The hollow upper body of a humanoid indoor robot, a shell over a steel frame that carries the trays; 300 a year. Heights are from the floor, x and y from the mast's axis, y to the rear.

- It hangs at 1,282 from four M5 screws at x ±31, y -8 and 20, round a 40 mm square mast.
- Below, it hangs over a collar 190 wide, from y -74 to 77, that ends at 953. The skirt's shoulder at 926 rises 6.5 in damp air; moulding scatter adds 6. Spills must run off outside.
- Arm shells are bonded and screwed on at x ±137 at height 1,000 and ±151 at 1,200. Steel blades pass there at y 8 to 20 and need heights of 1,014 to 1,186 for fitting. Their pins reach y 28 within 23 of height 1,100. Two 3 mm leads enter each arm at y -24, height 1,075.
- Back: a screen needing a 172 x 108 opening at 1,087, and two 22 mm switches and an 18 mm sensor at 985.
- Wiped wet; no visible seam.

A closed, seamless shell with a narrow neck at 300 a year points to rotational moulding. PA6, 4 mm thick, is stiff enough for a shell that bears no trays, and it takes paint. All openings are routed or drilled after moulding.

The lower edge hangs outside the collar at 941, so it overlaps it by 12 and water drips off outside. The mouth is 2 larger than the collar all round. Below the edge, 15 mm are free: 6.5 for the skirt's rise, 2.5 for the torso's own growth and 6 for scatter.

The back is cut flat at y 86, so that screen, switches and sensor seat squarely. Each shoulder ends in a flat that leans 4 degrees, which gives the arm a plain face for its bond. A tall slot there passes the steel blade with 3 or more to spare in front and behind, and a second window passes its pins. The top has a 43 mm square hole for the mast.

The part in CadQuery (millimetres):

```python
"""Torso."""

import math
import cadquery as cq

WALL = 4
EDGE = 6  # radius of a moulded edge
WAIST = 928
NECK_TOP = 1282
TORSO_LOW = 941
TORSO_MOUTH = (97, -76, 79, 2.4, 2.8)  # half width, front, back, fullness in front and behind
TORSO_MID = 5
TORSO = [(WAIST, 99, -77, 87, 2.4, 2.8), (962, 115, -96, 93, 2.5, 3.3), (1000, 135, -121, 95, 2.5, 3.3), (1038, 144, -140, 96, 2.6, 3.3),
         (1075, 149, -146, 96, 2.6, 3.3), (1112, 153, -132, 96, 2.6, 3.3), (1150, 157, -103, 94, 2.6, 3.3), (1182, 160, -75, 80, 2.6, 3.0),
         (1200, 159, -62, 66, 2.4, 2.5), (1210, 143, -57, 59, 2.2, 2.2), (1217, 105, -55, 56, 2.0, 2.0), (1226, 68, -53, 54, 2.0, 2.0),
         (1242, 53, -51, 53, 2.0, 2.0), (1262, 52, -51, 53, 2.0, 2.0), (NECK_TOP, 52, -51, 53, 2.0, 2.0)]
BACK = 86  # the flat between the shoulder blades
ARMPIT, SEAM_LEAN = (137, 0, 1000), 4
SHOULDER_HOLES = [(42, 1080), (-26, 1125)]  # y, z of the screws that locate and clamp an arm's bond
SENSOR_D = 18
BAR_Z = 1100
GUIDE_WAY = (24, 16, 56)  # passes the pins through the torso's shoulder: y, width, height
CORE_SLOT, ARM_WAY, SHOULDER_REACH = (1014, 1186, 3, 23), (-24, 1075, 14), 16  # low z, high z, front y, rear y; y, z and size of the cable's hole
SCREEN_Z = 1087
SCREEN_CUT = (172, 108)
SCREEN_HOLES = (184, 100)
BUTTON_Z, BUTTON_HOLE, POWER_X, REAR_SENSOR_X = 985, 22.25, -52, 52
NECK_SCREWS = [(x, y) for x in (31, -31) for y in (-8, 20)]
NECK_HOLE = 43
SIDES = (1, -1)  # left, right
CLEAR = {3: 3.4, 4: 4.5, 5: 5.5, 6: 6.6, 8: 9}  # clearance holes, ISO 273
HUGE = 800  # size of the blocks that trim the body


def running(steps):
    """The running total of the steps, from 0."""
    out = [0]
    for step in steps:
        out.append(out[-1] + step)
    return out


def interval(run, s):
    """The index of the last entry of a rising run that is not above s."""
    return sum(r <= s for r in run) - 1


def eased(rows, count, pace):
    """Rows at even steps, on curves that pass through the given ones and never overshoot them. pace: the distance between two rows."""
    steps = [pace(a, b) for a, b in zip(rows, rows[1:])]
    rates = [[(v - u) / h for u, v in zip(a, b)] for a, b, h in zip(rows, rows[1:], steps)]
    slopes = [rates[0], *([3 * (g + h) / ((2 * h + g) / p + (2 * g + h) / q) if p * q > 0 else 0 for p, q in zip(a, b)]
                          for a, b, g, h in zip(rates, rates[1:], steps, steps[1:])), rates[-1]]
    starts, out = running(steps), []
    for i in range(count):
        s = i * starts[-1] / (count - 1)
        k = min(interval(starts, s), len(steps) - 1)
        t, h = (s - starts[k]) / steps[k], steps[k]
        out.append([(1 + 2 * t) * (1 - t) ** 2 * a + t * (1 - t) ** 2 * h * p + t * t * (3 - 2 * t) * b + t * t * (t - 1) * h * q
                    for a, b, p, q in zip(rows[k], rows[k + 1], slopes[k], slopes[k + 1])])
    return out


def spaced(loop, count=48):
    """Points at even steps along a closed run of points."""
    loop = [*loop, loop[0]]
    run = running(math.dist(a, b) for a, b in zip(loop, loop[1:]))
    out = []
    for k in range(count):
        s = run[-1] * k / count
        i = interval(run, s)
        t = (s - run[i]) / (run[i + 1] - run[i])
        out.append(cq.Vector(*(a + (b - a) * t for a, b in zip(loop[i], loop[i + 1]))))
    return out


def ring(centre, side, first, second, full=(2, 2)):
    """A section round centre: it starts at the end of the vector first, passes side, and reaches second half way round."""
    loop = []
    for k in range(480):
        c, s = math.cos(math.tau * k / 480), math.sin(math.tau * k / 480)
        reach, n = (first, full[0]) if c > 0 else (second, full[1])
        r = (abs(c) ** n + abs(s) ** n) ** (-1 / n)
        loop.append([o + r * (abs(c) * u + s * v) for o, u, v in zip(centre, reach, side)])
    return spaced(loop)


def upright(rows, mid, count):
    """The torso's level sections."""
    rows = eased(rows, count, lambda a, b: math.hypot(b[0] - a[0], max(abs(v - u) for u, v in zip(a[1:4], b[1:4]))))
    return [ring((0, mid, z), (-w, 0, 0), (0, back - mid, 0), (0, front - mid, 0), full[::-1]) for z, w, front, back, *full in rows]


def normals_of(rings):
    """The outward normal of the surface at each point of its sections."""
    out = []
    for i, points in enumerate(rings):
        ahead = [b - a for a, b in zip(rings[max(i - 1, 0)], rings[min(i + 1, len(rings) - 1)])]
        around = [b - a for a, b in zip(points[-1:] + points, points[1:] + points[:1])]
        out.append([r.cross(a).normalized() for r, a in zip(around, ahead)])
    return out


def inset(rings, wall):
    """The sections of the surface that lies wall further in; only the two end sections stay level, at their heights."""
    normals = normals_of(rings)
    for i in (0, -1):
        normals[i] = [cq.Vector(n.x, n.y, 0) * (1 / (n.x ** 2 + n.y ** 2)) for n in normals[i]]
    return [[p - n * wall for p, n in zip(points, row)] for points, row in zip(rings, normals)]


def lofted(rings):
    """A smooth solid through the sections. It is lofted through its lengthwise lines, so that it cannot twist in a bend."""
    rails = [cq.Wire.assembleEdges([cq.Edge.makeSpline(list(line), parameters=list(range(len(rings))))])
             for line in zip(*[[*r, r[0]] for r in rings])]
    side = next(f for f in cq.Solid.makeLoft(rails).Faces() if f.geomType() == "BSPLINE")
    ends = [cq.Face.makeFromWires(cq.Wire.assembleEdges([e])) for e in side.Edges() if (e.startPoint() - e.endPoint()).Length < 0.01]
    return cq.Solid.makeSolid(cq.Shell.makeShell([side, *ends]))


def seam(s):
    """The plane that an arm is bonded to: x runs along s * y, y runs up."""
    lean = math.radians(SEAM_LEAN)
    return cq.Plane(origin=(s * ARMPIT[0], ARMPIT[1], ARMPIT[2]), xDir=(0, s, 0), normal=(s * math.cos(lean), 0, -math.sin(lean)))


def waist_window(z, reach):
    """What the torso's mouth takes out of the wall."""
    half, front, back, *full = TORSO_MOUTH
    points = [(p.x, p.y) for p in ring((0, TORSO_MID, z), (-half, 0, 0), (0, back - TORSO_MID, 0), (0, front - TORSO_MID, 0), full[::-1])]
    mouth = cq.Workplane("XY", origin=(0, 0, z - reach)).moveTo(*points[0])
    for k in range(0, len(points), 2):
        mouth = mouth.threePointArc(points[k + 1], points[(k + 2) % len(points)])
    return mouth.close().extrude(2 * reach)


def window(plane, x, y, width, height, radius, reach=WALL + 2):
    """What a rounded window takes out of the wall that it lies on."""
    return (cq.Workplane(plane).center(x, y).box(width, height, 2 * reach)
            .edges(cq.selectors.ParallelDirSelector(plane.zDir)).fillet(radius))


def drilled(plane, points, d, above=2):
    """Holes through a shell's wall, whose outside lies on the plane."""
    return cq.Workplane(plane).workplane(offset=-WALL - 2).pushPoints(points).circle(d / 2).extrude(WALL + 2 + above)


ON_BACK = cq.Plane(origin=(0, BACK, 0), xDir=(-1, 0, 0), normal=(0, 1, 0))
ON_NECK = cq.Plane(origin=(0, 0, NECK_TOP), xDir=(1, 0, 0), normal=(0, 0, 1))
SCREEN_SCREWS = [(s * SCREEN_HOLES[0] / 2, SCREEN_Z + t * SCREEN_HOLES[1] / 2) for s in SIDES for t in SIDES]


def torso_body(wall=0):
    body = cq.Workplane(obj=lofted(inset(upright(TORSO, TORSO_MID, 44), wall)))
    for s in SIDES:  # the faces that the arms are bonded to
        body = body.cut(cq.Workplane(seam(s)).workplane(offset=-wall).rect(HUGE, HUGE).extrude(HUGE / 2))
    body = body.cut(cq.Workplane("XZ", origin=(0, BACK - wall, ARMPIT[2])).rect(HUGE, HUGE).extrude(-HUGE / 2))
    body = body.cut(cq.Workplane("XY", origin=(0, 0, TORSO_LOW + wall)).rect(HUGE, HUGE).extrude(-HUGE / 2))  # the edge that hangs over the skirt's collar
    return body.faces("<Z").edges().fillet(EDGE - wall)


def shoulder_windows(s):
    """The slot for the arm's steel blade, the hole for its cables and the way for the guide pins"""
    (low, high, front, rear), (y, z, d) = CORE_SLOT, ARM_WAY
    face = cq.Plane(origin=(s * (ARMPIT[0] + 6), 0, 0), xDir=(0, 1, 0), normal=(1, 0, 0))
    return [window(face, (front + rear) / 2, (low + high) / 2, rear - front, high - low, 5, SHOULDER_REACH),
            cq.Workplane(face).workplane(offset=-SHOULDER_REACH).center(y, z).circle(d / 2).extrude(2 * SHOULDER_REACH),
            window(face, GUIDE_WAY[0], BAR_Z, *GUIDE_WAY[1:], 5, SHOULDER_REACH)]


room = torso_body(WALL).cut(cq.Workplane("XY", origin=(0, 0, NECK_TOP - WALL)).rect(HUGE, HUGE).extrude(HUGE / 2))
cuts = [waist_window(TORSO_LOW, WALL + 1),
        window(ON_NECK, 0, 0, NECK_HOLE, NECK_HOLE, 4.5),
        window(ON_BACK, 0, SCREEN_Z, *SCREEN_CUT, 7),
        *(cut for s in SIDES for cut in shoulder_windows(s)),
        drilled(ON_BACK, [(0, BUTTON_Z), (-POWER_X, BUTTON_Z)], BUTTON_HOLE),
        drilled(ON_BACK, [(-REAR_SENSOR_X, BUTTON_Z)], SENSOR_D + 0.5),
        drilled(ON_BACK, SCREEN_SCREWS, 5),
        drilled(ON_NECK, NECK_SCREWS, CLEAR[5]),
        *(drilled(seam(s), [(s * y, z - ARMPIT[2]) for y, z in SHOULDER_HOLES], CLEAR[4]) for s in SIDES)]

torso = torso_body().cut(room)
for cut in cuts:
    torso = torso.cut(cut)

result = torso
```
